Operators set wafer pods down hard and askew; this piece guides the pod's front end. Datum: port centre, x right, y rear, z up from the port plate.

- Pod base 283 × 292 mm, R17 corners. 100 N knocks, no static charge.
- Plate: front edge y −194; M4 threads at (±146.5, −148), (−53, −183), (60, −183).
- Hook: x 4 to 13, pivot y −148.5, z −20, top z 26, swings 12° forward. Its 5 mm spring, at x 10, z 8, ends at y −176.5.
- Lamp board: x −132 to −66, y −185 to −162, top z 20; M3 screws at (−127, −167.5), (−71, −167.5). Lamps, 5 mm, on 2 mm spacers: x −119, −105.5, −79, y −179.
- Release lever: 70 wide, y −189.5 to −162, above z 18; lugs at (±25, −180), M3 from below; leg to the hook at x 4 to 7; 5.5 mm spring at (−15, −170), from z 12.
- 300 yearly.

Pods slide and knock against this piece, so it is acetal, in a static-dissipative grade. At 300 a year a mould for a section 30 mm thick would not pay, and I mill it from plate.

The pod's recess leaves 0.5 mm of play a side. Its top 10 mm flares at 30°, which catches a pod about 6 mm out of place. Horns at both ends reach back to y = −120 and hold the pod sideways.

A notch 23 mm wide, open to the top, gives the hook room to swing, and a 5.5 mm blind hole in front of it seats the spring. From below, a 20 mm deep pocket takes the lamp board, with holes up to the lamps. A second pocket on the right lightens the block.

The lever lies in a pocket with its floor at z = 18, with a 6 mm hole for its spring; its leg reaches down through the hook's notch. Four M4 screws are countersunk from above. Two fields, 0.4 mm deep, take labels.

The notch has no roof, because one would be too weak. Above the hook there is room for 2 mm, and a slot for the lever's leg would part it into two tongues, joined only by a web 1.2 mm wide at the top of the lead-in. Even if both tongues shared a 100 N knock, each would bend to 50 × 9.25 / (9.3 × 2² / 6) = 75 MPa at its root, and static-dissipative acetal yields at about 40. So the notch runs out through the top, z = 30, over its whole 23 mm, and the pod's straight edge rides on the solid block at both sides.

The part in build123d (millimetres):

```python
"""Front guide."""

import math
from build123d import *

PITCH = {1.6: 0.35, 2.5: 0.45, 3: 0.5, 4: 0.7, 5: 0.8, 10: 1}
CLEAR = {1.6: 1.8, 2.5: 2.9, 3: 3.4, 4: 4.5, 5: 5.5}
SUNK_HEAD = {m: 2.24 * m for m in (3, 4)}  # ISO 10642
EDGE_R = 1.5
GUIDE_HALF = 152
GUIDE_H = 30
GUIDE_R = 8
HORN_Y = 120
FRONT_GUIDE_Y = 192
POD_W, POD_L, POD_R, LEAD_IN_H, LEAD_IN_ANGLE = 284, 293, 17, 10, 30  # SEMI E19.4 pod base, 0.5 of play a side
FRONT_GUIDE_SCREWS = [(-146.5, -148), (146.5, -148), (-53, -183), (60, -183)]
LAMPS, LAMP_BOARD_Z = [(-119, -179), (-105.5, -179), (-79, -179)], 20
LAMP_SPACER = 2
LAMP_BOARD, LAMP_BOARD_SCREWS = (-132, -66, -185, -162), [(-127, -167.5), (-71, -167.5)]
CAP_W = 70
CAP_Y = -180
CAP_FLOOR_Z = 18
CAP_WEB = 3.5
CAP_SCREWS = [(-25, CAP_Y), (25, CAP_Y)]
CAP_SPRING_AT, CAP_SPRING_Z = (-15, -170), 12
HOOK_X = -10
HOOK_SPRING_Z = 8
SPRING_END_Y = 176.5
SPRING_SEAT_D = 5.5
NOTCH_Y = 167


def rect(x0, x1, y0, y1, r=0):
    with BuildSketch() as s:
        with Locations(((x0 + x1) / 2, (y0 + y1) / 2)):
            RectangleRounded(x1 - x0, y1 - y0, r) if r else Rectangle(x1 - x0, y1 - y0)
    return s.sketch


def centred(w, h, r=0, at=(0, 0)):
    return rect(at[0] - w / 2, at[0] + w / 2, at[1] - h / 2, at[1] + h / 2, r)


def grown(box, by, r=0):
    return rect(box[0] - by, box[1] + by, box[2] - by, box[3] + by, r)


def discs(points, d):
    with BuildSketch() as s:
        with Locations(*points):
            Circle(d / 2)
    return s.sketch


def pad(sketch, z0, z1, on=Plane.XY, mode=Mode.ADD):
    extrude(on.offset(z0) * sketch, amount=z1 - z0, dir=on.z_dir, mode=mode)


def cut(sketch, z0, z1, on=Plane.XY):
    pad(sketch, z0, z1, on, Mode.SUBTRACT)


def drill(points, d, z0, z1, on=Plane.XY):
    cut(discs(points, d), z0, z1, on)


def tap(points, m, z, depth, on=Plane.XY):
    """Blind threads from z, drilled two pitches deeper; depth has the sign of their direction."""
    drill(points, m, z, z + depth, on)
    drill(points, m - PITCH[m], z, z + depth + math.copysign(2 * PITCH[m], depth), on)


def countersink(points, d, z, way=-1):
    """A 90 degree cone, d across at z."""
    with BuildPart() as cones:
        with Locations(*(Pos(x, y, z) * Rot(0 if way > 0 else 180, 0, 0) for x, y in points)):
            Cone(d / 2, 0.5, d / 2 - 0.5, align=(Align.CENTER, Align.CENTER, Align.MIN))
    add(cones.part, mode=Mode.SUBTRACT)


def sunk(points, m, z, to):
    """Clearance holes from z with the seat of an ISO 10642 head."""
    drill(points, CLEAR[m], z, to)
    countersink(points, SUNK_HEAD[m], z, to - z)


def drafted(sketch, z0, z1, draft, radius=0):
    """Solids that narrow from z0 to z1 by the draft angle; a radius, if given, rounds their far edges."""
    solids = []
    for face in sketch.faces():
        solid = Solid.extrude(Pos(0, 0, z0) * face, (0, 0, z1 - z0))
        solid = solid.draft([f for f in solid.faces() if abs(f.normal_at().Z) < 0.5], Plane((0, 0, z0), z_dir=(0, 0, z1 - z0)), draft)
        solids.append(solid.fillet(radius, solid.faces().sort_by(Axis.Z)[-1 if z1 > z0 else 0].edges()) if radius else solid)
    return solids


FRONT = Plane(origin=(0, 0, 0), x_dir=(1, 0, 0), z_dir=(0, -1, 0))  # sketches in (x, z), depth toward -y


def hook_notch():
    return rect(HOOK_X - 6.5, HOOK_X + 16.5, 130, NOTCH_Y, 3.3)


def guide(reach):
    """A guide on the +y side, with the lead-in for the pod and the notch and spring seat of its hook."""
    # Its acetal is a static-dissipative grade
    flare = LEAD_IN_H * math.tan(math.radians(LEAD_IN_ANGLE))
    with BuildPart() as p:
        pad(rect(-GUIDE_HALF, GUIDE_HALF, 0, reach, GUIDE_R), 0, GUIDE_H)
        fillet(p.edges().group_by(Axis.Z)[-1], EDGE_R)
        cut(rect(-200, 200, -10, HORN_Y), 0, GUIDE_H)
        cut(centred(POD_W, POD_L, POD_R), 0, GUIDE_H)
        add(drafted(centred(POD_W + 2 * flare, POD_L + 2 * flare, POD_R + flare), GUIDE_H, GUIDE_H - LEAD_IN_H, LEAD_IN_ANGLE), mode=Mode.SUBTRACT)
        cut(hook_notch(), 0, GUIDE_H)  # a roof over the hook would be too thin for a pod's knocks
        drill([(HOOK_X, HOOK_SPRING_Z)], SPRING_SEAT_D, -NOTCH_Y + 1, -SPRING_END_Y, FRONT)
    return p.part


def cap_pocket():
    return rect(-CAP_W / 2 - 0.5, CAP_W / 2 + 0.5, CAP_Y - 10.3, CAP_Y + 19, 2.4)


with BuildPart() as p:
    add(Rot(0, 0, 180) * guide(FRONT_GUIDE_Y))
    cut(grown(LAMP_BOARD, 2, 5) + rect(68, 138, -187, -160, 5), 0, LAMP_BOARD_Z)
    cut(rect(-144, -65, -187, -157, 3) + rect(79, 144, -187, -157, 3), GUIDE_H - 0.4, GUIDE_H)  # fields for the labels
    drill(LAMPS, 5.2, LAMP_BOARD_Z, GUIDE_H)
    drill(LAMPS, 6.5, LAMP_BOARD_Z, LAMP_BOARD_Z + LAMP_SPACER + 1.5)
    tap(LAMP_BOARD_SCREWS, 3, LAMP_BOARD_Z, 7.2)
    sunk(FRONT_GUIDE_SCREWS, 4, GUIDE_H, 0)
    cut(cap_pocket(), CAP_FLOOR_Z, GUIDE_H)  # the lever's leg passes through the hook's notch
    drill([CAP_SPRING_AT], 6, CAP_SPRING_Z, GUIDE_H)
    drill(CAP_SCREWS, CLEAR[3], 0, GUIDE_H)
    drill(CAP_SCREWS, 6.5, 0, CAP_FLOOR_Z - CAP_WEB)

result = p.part
```
